Grit thrown by the tyre ruins the sliding suspension on our robot's wheel forks. Design the side shield: one on each side of four fork legs, 80 a year.

Datum: the lower fixing hole, in the leg's edge; x toward the tyre, z up.
- The leg is 8 mm thick (x = -4 to 4) and ends at z = -114. Its edge has two M4 threads, at z = 0 and 91.
- The guide rods, 16 mm thick, stand at x = 26. They run from z = -136 to 100, move with the sliding block, and slide in two guide blocks with wipers, fixed to the leg at z = -114 to -90 and 64 to 88. A spring, 34 mm thick, stands round each rod between the sliding block and the upper guide block.
- A sliding block fills x = 8 to 54 and z = -78 to -18. It moves 8 down and 16 up, 4 mm inside the leg's edge.
- A cover on the leg's far side needs its flank shielded too. The flank lies flush with the leg's edge and reaches x = -14.
- The tyre's side is at x = 62.
- The fork turns about a vertical axis at x = 122, 60 mm inboard of the leg's edge. Stay within 175 mm of that axis.

Wet, salt and stones; no other load.

A flat shield is enough, because everything it protects lies behind one plane. It is laser cut from 3 mm aluminium 5052-H32 and powder coated against salt. With no bend and no countersink, the same piece fits both sides of the leg.

Toward the tyre it reaches x = 36, 2 mm past the rods, from z = -73 straight up to the top, at z = 103. That leaves 26 mm to the tyre. At the bottom it tapers to the end of the leg.

It keeps that width at the top because the rods enter the upper guide block as the wheel rises. Narrowed to x = 10 above z = 31, it would leave rods and springs open to the grit for 33 mm, up to that block. The springs reach x = 43 and still stand 7 mm past the edge; they don't slide, so it is the rods that must be covered. The rods' lowest 22 mm hang below the leg, where only the lower guide block's wipers keep grit out.

On the far side it stands out to x = -28 and covers the cover's flank. That corner is 163 mm from the steering axis, so it clears the vehicle as the fork turns.

Two 4.5 mm holes take the M4 screws. A third hole, tapped M4 at x = 21, is spare and is closed with an M4 x 6 screw. A 10 mm screw would foul the spring behind it.

The model, in CadQuery:

```python
"""Leg guard. Seen from the rear; a screw closes its spare hole.
x counts from the steering axis toward the tyre, y up from the road, and z through the sheet: the lower fixing hole lies at (-122, 210)."""

import cadquery as cq

CLEAR = {2.5: 2.9, 3: 3.4, 4: 4.5, 5: 5.5, 6: 6.6, 8: 9}


class FORK:
    thick = 8
    leg = -126
    foot = 96


class GUARD:  # on each side of the leg; keeps the tyre's grit off the slide
    thick = 3
    deep = 24
    screws = (210, 301)
    spare = -101


f, g = FORK, GUARD

# The edge at x = -86 runs straight to the top, to cover the guide rods up to their upper block
points = [(f.leg - g.deep, 313, 3), (-86, 313, 3), (-86, 125, 30), (f.leg + 12, f.foot, 10), (f.leg, f.foot, 3), (f.leg - g.deep, 195, 30)]
guard = cq.Workplane("XY").polyline([p[:2] for p in points]).close().extrude(g.thick)
for x, y, size in points:
    guard = guard.edges(cq.selectors.NearestToPointSelector((x, y, g.thick / 2))).fillet(size)

guard = (
    guard.faces(">Z").workplane(origin=(0, 0, 0))
    .pushPoints([(f.leg + f.thick / 2, y) for y in g.screws]).hole(CLEAR[4])
    .pushPoints([(g.spare, g.screws[0])]).hole(4)
)

result = guard
```
